An 8 kg battery slides into the base of a mobile robot from behind. A removable stop keeps it from sliding out again.

- Datum: middle of the battery's rear face, at the chassis's top surface; y points rearward, z up.
- The chassis has two M6 threads at x ±48, y 21.
- A foam pad, 100 mm wide, 20 high and 6 thick, sits between battery and stop, centred at z 21 and squeezed to 4 mm.
- Load: the battery's full weight, 80 N rearward, if the robot ends up on its back.
- The battery's plug must stay free: nothing above z 90.
- A technician takes the stop off from behind at each battery change.
- Dry indoor use; 50 needed per year.

This is an angle: one leg for the pad, one foot for the screws. Laser-cut steel sheet with a single bend needs no tool of its own.

The leg stands 4 mm behind the battery and is 35 mm high, which covers the pad's top edge at 31 mm. The bend's outside radius ends at 6 mm, below the pad's lower edge at 11 mm, so the foam lies on a flat face. A width of 120 mm backs the whole pad and leaves 12 mm beyond each screw's centre. The foot runs 27 mm rearward, so both screws are in plain reach from behind.

In 3.04 mm sheet, 80 N at 21 mm height bends the corner with 1.7 N m. The section modulus is 120 × 3.04² / 6 = 185 mm³, so the stress is 9 MPa. The 6.6 mm holes let the stop drop over its threads easily. Zinc plating keeps it from rusting.

The part in OpenSCAD (millimetres):

```openscad
/* Battery stop. The origin is its heel on the chassis, 4 mm behind the brief's datum, so y 21 there is y 17 here. */

$fn = 96;

SHEET = 3.04;
CLEAR = 6.6;  // M6
BATTERY_STOP_SCREWS = [[-48, 17], [48, 17]];
EPS = 0.1;

function arc(centre, r, from, to, steps = $fn / 4) =
    [for (i = [0:steps])
        let (a = from + (to - from) * i / steps)
        centre + r * [cos(a), sin(a)]];

module hole(d, low, high, at) {
    for (p = at)
        translate([p[0], p[1], low])
            cylinder(d = d, h = high - low);
}

// Sheet bent at an inside radius of one thickness, with its heel at the origin.
module angle_section(foot, leg, t) {
    bend = [2 * t, 2 * t];
    polygon(concat(
        arc(bend, 2 * t, 180, 270),
        [[foot, 0], [foot, t]],
        arc(bend, t, 270, 180),
        [[t, leg], [0, leg]]
    ));
}

module stop() {
    difference() {
        translate([-60, 0, 0])
            rotate([90, 0, 90])
                linear_extrude(120)
                    angle_section(27, 35, SHEET);
        hole(CLEAR, -EPS, SHEET + EPS, BATTERY_STOP_SCREWS);
    }
}

stop();
```
